- One diagonal member in the side frame of a satellite's antenna truss.
- Its two bolt centres are 745.25 mm apart.
- An end fitting goes in at each end. Its shoulder lies 50 mm from the bolt's centre, and its spigot is 32.9 mm in diameter and 30 mm long.
- Load: up to 2.5 kN, push or pull, at launch. In orbit almost none.
- Each end is bolted against one face of a 10 mm gusset, whose middle lies 10 mm beside the tube's axis. The bolts let it turn in the frame's plane only.
- Two a year.

With 50 mm taken up at each end, 645.25 mm of tube remains. The spigots ask for a 33 mm bore, which leaves 0.05 mm all round for the glue.

A wall of 1.5 mm brings the outside to 36 mm. The section is 163 mm², so 2.5 kN makes 15 MPa. The gussets' offset of 10 mm also bends the tube, with up to 25 N m at its ends and, under a push, 28 N m in its middle. That adds 21 MPa. The 36 MPa in all lies far below the 240 MPa at which 6061-T6 yields. Over 745 mm between pins it would buckle at about 30 kN. Strength would allow a thinner wall, but a strut that gets knocked during assembly shouldn't dent.

Each bond covers about 3,100 mm² and sees 0.8 MPa from the push or pull. The bending adds up to 1 MPa at its edges. Epoxy carries the 1.8 MPa easily, and only at launch. The tube is plain 6061-T6, sawn square at both ends. Its bore can stray by 0.1 mm as delivered, which is all the play that the spigots have, so each end is reamed to 33 mm, 32 mm deep. It has no holes for bolts, because the fittings carry them.

A 2 mm hole through one wall, halfway along, vents the tube. The spigots are solid, so without it the second one to go in would press air out through its wet glue, and the rest would stay shut in in orbit. The hole is drilled and deburred before the fittings are bonded. At its edge the 36 MPa can rise threefold, to 108 MPa, which is still less than half of yield.

The model, in build123d:

```python
"""Tip diagonal."""

import math
from build123d import *

BODY_L = 2800
LEAF_REACH = 65
WIND_X = 5370
SPINE = 60
TIP_BEAM_X = WIND_X - LEAF_REACH
TIP_NODE_T = 12
STRUT_D = 36
STRUT_WALL = 1.5
VENT_D = 2  # lets the air out, as solid spigots close both ends
STRUT_END = 50
BLADE_T = 10
POST_H = 45
GUSSET_Z = 835
GUSSET_T = 10
FOOT_X, SIDE_Z, UNDER_Z = BODY_L + POST_H, GUSSET_Z + GUSSET_T + BLADE_T / 2, GUSSET_Z - POST_H
TIP_X = TIP_BEAM_X - SPINE / 2 - TIP_NODE_T - POST_H
STRUTS = {"Root longeron": (("Top deck", (FOOT_X, 790, SIDE_Z)), ("Main gusset", (4190, 830, SIDE_Z))),
          "Near longeron": (("Top deck", (FOOT_X, 60, SIDE_Z)), ("Near gusset", (3860, 60, SIDE_Z))),
          "Side diagonal": (("Top deck", (FOOT_X, 720, SIDE_Z)), ("Near gusset", (3865, 135, SIDE_Z))),
          "Near stay": (("Near gusset", (3965, 190, SIDE_Z)), ("Main gusset", (4120, 560, SIDE_Z))),
          "Far stay": (("Far gusset", (4690, 460, SIDE_Z)), ("Main gusset", (4290, 610, SIDE_Z))),
          "Outer stay": (("Far gusset", (4750, 510, SIDE_Z)), ("Main gusset", (4440, 680, SIDE_Z))),  # makes the side frame rigid with pinned joints
          "Tip longeron": (("Main gusset", (4470, 830, SIDE_Z)), ("Tip gusset", (5200, 830, SIDE_Z))),
          "Tip diagonal": (("Main gusset", (4470, 750, SIDE_Z)), ("Tip gusset", (5200, 600, SIDE_Z))),
          "Tip stay": (("Far gusset", (4810, 480, SIDE_Z)), ("Tip gusset", (5200, 520, SIDE_Z))),
          "Antenna brace": (("Top deck", (FOOT_X, 720, 50)), ("Near gusset", (3915, 125, UNDER_Z))),
          "Root brace": (("Top deck", (FOOT_X, 820, 50)), ("Main gusset", (4250, 820, UNDER_Z))),
          "Tip brace": (("Tip node", (TIP_X, 810, 50)), ("Main gusset", (4410, 810, UNDER_Z)))}


def round_tube(d, wall, length):
    with BuildPart() as part:
        Cylinder(d / 2, length)
        Hole(d / 2 - wall)
    return part.part


def strut_length(name):
    return (2 * UNDER_Z if name == "Batten" else math.dist(STRUTS[name][0][1], STRUTS[name][1][1])) - 2 * STRUT_END


name = "Tip diagonal"

with BuildPart() as vented:
    add(round_tube(STRUT_D, STRUT_WALL, strut_length(name)))
    add(Solid.make_cylinder(VENT_D / 2, STRUT_D, Plane((0, 0, 0), z_dir=(1, 0, 0))), mode=Mode.SUBTRACT)  # from the axis out, through one wall only

result = vented.part
```
